A servo gearbox turns its drive through a right angle, and this shaft carries the ring gear of that pair and drives the next stage at 2:1. Positions are along the shaft, from the plane of the motor's axis.

- Ring gear: bore 17.00, from -12 to 1.5, key 5 x 5 x 12 sunk 3 mm. It must be held both ways along the shaft.
- Driven wheel: 34 teeth, module 1.5, helix 20 degrees left hand, profile shift -0.3, from -21.5 to -12.5, axes 40.7 mm apart.
- Ball bearings with 12 mm bores: one from 11 to 19, the other from -22 to -32, with a 0.5 mm shim on its inner side.
- 600 rpm, 11 N m rated and 32 N m peak, either way, in oil.
- 3,000 shafts a year.

The 2:1 ratio asks for 17 teeth, right hand, shifted by +0.3 to suit the wheel and thicken their roots. I cut them into the shaft, 9.5 mm wide from -21.5 to -12. The pinion's two end faces then do a second job: one is the ring gear's shoulder, the other backs the bearing's shim.

The ring gear goes on from the opposite end. It slides over a 16 mm step, presses onto a 17.03 mm seat against the pinion, and is held by a circlip at 1.5. The 16 mm step is also the shoulder for the small bearing at 11. Both journals are 12.01 mm.

Torque passes only between ring gear and pinion. At the run-out groove of 16.5 mm, 32 N m makes about 36 MPa in shear before the keyseat's notch, so the teeth decide the material: 16MnCr5, turned, hobbed and case hardened. The seats are ground afterwards.

The model, in CadQuery:

```python
"""First shaft."""

import math
import cadquery as cq

LEAD_IN = 0.5
PRESSURE_ANGLE, MODULE, HELIX = 20, 1.5, 20
BACKLASH = 0.04  # off the thickness of each gear's teeth
FIRST_PINION = dict(teeth=17, shift=0.3, helix=HELIX, z=(-21.5, -12))
RING_Z = (-12, 1.5)


def pitch_r(gear):
    return MODULE * gear["teeth"] / 2 / math.cos(math.radians(gear["helix"]))


def tip_r(gear):
    return pitch_r(gear) + MODULE * (1 + gear["shift"])


def polar(r, degrees):
    return (r * math.cos(math.radians(degrees)), r * math.sin(math.radians(degrees)))


def slope(degrees):
    return math.tan(math.radians(degrees))


BEARINGS = {"6001": (12, 28, 8), "6201": (12, 32, 10), "6202": (15, 35, 11), "6005": (25, 47, 12), "6204": (20, 47, 14), "3006": (30, 55, 19), "16006": (30, 55, 9)}
SHIM_T = 0.5  # DIN 988; each is picked to a gauge before it goes in
SHAFT_CLIPS = {17: (1, 16.2, 1.1, 3.8, 2.3, 1.7), 20: (1.2, 19, 1.3, 4, 2.6, 2), 25: (1.2, 23.9, 1.3, 4.4, 3, 2), 30: (1.5, 28.6, 1.6, 5, 3.5, 2)}
RING_KEY = (5, 5, 12, 3, 2.3)
PRESS = 0.03
K5 = 0.01  # a bearing's journal over its bore
RELIEF_W, RELIEF_DEPTH = 1.3, 0.25  # run-out for the grinding wheel
FIRST_NEAR_Z, FIRST_FAR_Z = 11, FIRST_PINION["z"][0] - SHIM_T  # inner faces of the bearings
RING_SEAT_D = 17
SHOULDER_D = 16


def revolved(points):
    """A half section (radius, z), revolved about Z."""
    return cq.Workplane("XZ").polyline(points).close().revolve(360, (0, 0), (0, 1))


def shaft_outline(start, steps):
    """The outside of a stepped shaft as (radius, z), with a lead-in on every step."""
    radii, points = [0, *[d / 2 for d, _, _ in steps], 0], []
    for k, (d, end, _) in enumerate(steps):
        r, ends = d / 2, []
        for z, way, other in ((start, 1, radii[k]), (end, -1, radii[k + 2])):
            c = r - other if r - other < 0.9 else min(LEAD_IN, 0.4 * (r - other), 0.4 * (end - start))
            ends.append([(r - c, z), (r, z + way * c)] if c > 0.1 else [(r, z)])
        points += [p for p in ends[0] + ends[1][::-1] if not points or math.dist(p, points[-1]) > 0.001]
        start = end
    return points


def reliefs(start, steps):
    """The run-out groove where a ground seat meets a shoulder, as (root diameter, from, to)."""
    grooves = []
    for k, (d, end, ground) in enumerate(steps):
        if ground and k and steps[k - 1][0] > d + 0.1:
            grooves.append((d - 2 * RELIEF_DEPTH, start, start + RELIEF_W))
        if ground and k + 1 < len(steps) and steps[k + 1][0] > d + 0.1:
            grooves.append((d - 2 * RELIEF_DEPTH, end - RELIEF_W, end))
        start = end
    return grooves


def clip_groove(size, z, way):
    """A DIN 471 groove that starts at the face z of what the circlip holds."""
    _, d, width, *_ = SHAFT_CLIPS[size]
    return (d, *sorted((z, z + way * width)))


def turned(outline, grooves=()):
    """A turned shaft, from its outline and its grooves."""
    shaft = revolved([(0, outline[0][1]), *outline, (0, outline[-1][1])])
    for d, a, b in grooves:
        shaft = shaft.cut(revolved([(d / 2, a), (d / 2 + 3, a), (d / 2 + 3, b), (d / 2, b)]))
    return shaft


def keyseat(seat_d, key, z):
    """A keyseat on the +X side, with its length along the shaft."""
    return (
        cq.Workplane("YZ", origin=(seat_d / 2 - key[3], 0, z))
        .slot2D(key[2], key[0], 90)
        .extrude(key[1] + 2)
    )


def twist(gear, z):
    """How far the teeth have turned between the gear's lower face and z, in degrees."""
    return math.degrees((z - gear["z"][0]) * slope(gear["helix"]) / pitch_r(gear))


def tooth_gaps(gear):
    """The gaps of an involute helical gear; a tooth points to +X at the lower face."""
    teeth, (low, high), r = gear["teeth"], gear["z"], pitch_r(gear)
    pressure = math.atan(slope(PRESSURE_ANGLE) / math.cos(math.radians(gear["helix"])))
    base, root, outside = r * math.cos(pressure), r - MODULE * (1.25 - gear["shift"]), tip_r(gear) + 0.3

    def half_gap(radius):
        roll = math.acos(min(base / radius, 1))
        tooth = (math.pi / 2 + 2 * gear["shift"] * slope(PRESSURE_ANGLE)) / teeth - BACKLASH / 2 / r
        return 180 / teeth - math.degrees(tooth + math.tan(pressure) - pressure - math.tan(roll) + roll)

    middle = 180 / teeth + twist(gear, low - 0.2)
    radii = [root + (outside - root) * (k / 6) ** 1.3 for k in range(7)]
    flanks = [[polar(radius, middle + side * half_gap(radius)) for radius in radii] for side in (-1, 1)]
    one = (
        cq.Workplane("XY", origin=(0, 0, low - 0.2))
        .moveTo(*flanks[0][0])
        .spline(flanks[0][1:], includeCurrent=True)
        .lineTo(*flanks[1][-1])
        .spline(flanks[1][-2::-1], includeCurrent=True)
        .close()
        .twistExtrude(high - low + 0.4, twist(gear, high + 0.4))
    )
    return cq.Workplane("XY").newObject(
        [one.val().rotate((0, 0, 0), (0, 0, 1), 360 * k / teeth) for k in range(teeth)]
    )


FIRST_SHAFT = (FIRST_FAR_Z - BEARINGS["6201"][2] + 0.3, [(12 + K5, FIRST_PINION["z"][0], True), (2 * tip_r(FIRST_PINION), FIRST_PINION["z"][1], False), (RING_SEAT_D + PRESS, RING_Z[1] + 3.5, True), (SHOULDER_D, FIRST_NEAR_Z, False), (12 + K5, FIRST_NEAR_Z + BEARINGS["6001"][2] - 0.3, True)])
FIRST_GROOVES = [*reliefs(*FIRST_SHAFT), clip_groove(RING_SEAT_D, RING_Z[1], 1)]

result = (
    turned(shaft_outline(*FIRST_SHAFT), FIRST_GROOVES)
    .cut(tooth_gaps(FIRST_PINION))
    .cut(keyseat(RING_SEAT_D, RING_KEY, sum(RING_Z) / 2 + 0.3))
)
```
